Needed: a spacer on the lead screw of a scissor jack, 200,000 a year. It has two jobs. It stops the jack at full height, and it pushes the elbows apart when the empty jack is wound down.

- Datum: the axis of the drive-end cross-piece, a 25 mm round bar across the screw.
- The nut is another 25 mm round bar. It must stop when the two axes are 193.3 mm apart.
- The screw is 12.5 mm plain up to 171.8 mm from the datum, then has a 14 mm thread. The spacer has to go on over the thread.
- Winding down, the thread's first turn moves toward the cross-piece and must push it through this part.
- 26 mm is free between the arms around the screw.
- End load up to about 24 kN at the stop.
- Greasy, damp surroundings.

A plain tube does both jobs once it is squeezed onto the screw. The stock size 20 x 2.5 mm has a 15 mm bore, so it slides over the 14 mm thread with 1 mm to spare.

Between the two round bars there is 168.3 mm at full height. A length of 168 mm fills it and leaves 0.3 mm of end play, so the tube does not rub on the cross-piece while lifting.

An 8 mm long waist is crimped down to the 12.5 mm shank just behind the thread. The slope beside it rests against the thread's first turn, which pushes the tube and so the cross-piece when winding down. The last 9 mm of tube reach over the thread toward the nut.

At the stop, 24 kN / 137 mm² gives 175 MPa in the straight tube, below the 355 of S355. At the waist the wall steps in by 1.1 mm, and bending at the step adds about 140 MPa, 315 in all. This step sets the wall: an 18 x 1.5 mm tube has the same bore, but sees 309 MPa plus about 320 of bending, 630 in all. The 20 mm tube fits the 26 mm between the arms with 3 mm to spare on each side. The ends touch the round bars at only two spots each, so denting there is to be tested. These sums spread the load evenly around the tube, but the waist's slope starts 8 mm from the nut, where the load is still bunched below those spots and the stress is higher. So the same test, at 24 kN, must also show that the waist holds. The tube is sawn to length, tumbled and blackened, and crimped at assembly.

The part in FreeCAD (millimetres):

```python
"""Sleeve. As crimped: the waist lies on the shank, and its slope against the thread.

z runs along the screw toward the nut, from the tube's end at the cross-piece, 12.8 mm from that bar's axis.
"""

import FreeCAD as App
import Part
from FreeCAD import Vector
from math import sqrt

SCREW_D = 14
LEAD = 3
SHANK_D = SCREW_D - LEAD / 2
SLEEVE_TUBE = (20, 2.5)  # so thick a wall for the bending where the waist steps in
SLEEVE_L = 168
WAIST_L, WAIST_SLOPE, OVER_THREAD = 8, 3, 9  # two half dies reach the waist in the open middle of the half-raised frame

d, wall = SLEEVE_TUBE
bore, waist_d = d - 2 * wall, sqrt(SHANK_D**2 + 4 * wall * (d - wall))
far = SLEEVE_L - OVER_THREAD - WAIST_SLOPE * (SCREW_D - SHANK_D) / (bore - SHANK_D)
near = far - WAIST_L


def face(r, waist):
    return [(r, 0), (r, near - WAIST_SLOPE), (waist, near), (waist, far), (r, far + WAIST_SLOPE), (r, SLEEVE_L)]


points = [Vector(r, 0, z) for r, z in face(d / 2, waist_d / 2) + face(bore / 2, SHANK_D / 2)[::-1]]
profile = Part.Face(Part.makePolygon(points + points[:1]))
result = profile.revolve(Vector(0, 0, 0), Vector(0, 0, 1), 360)
Part.show(result)
```
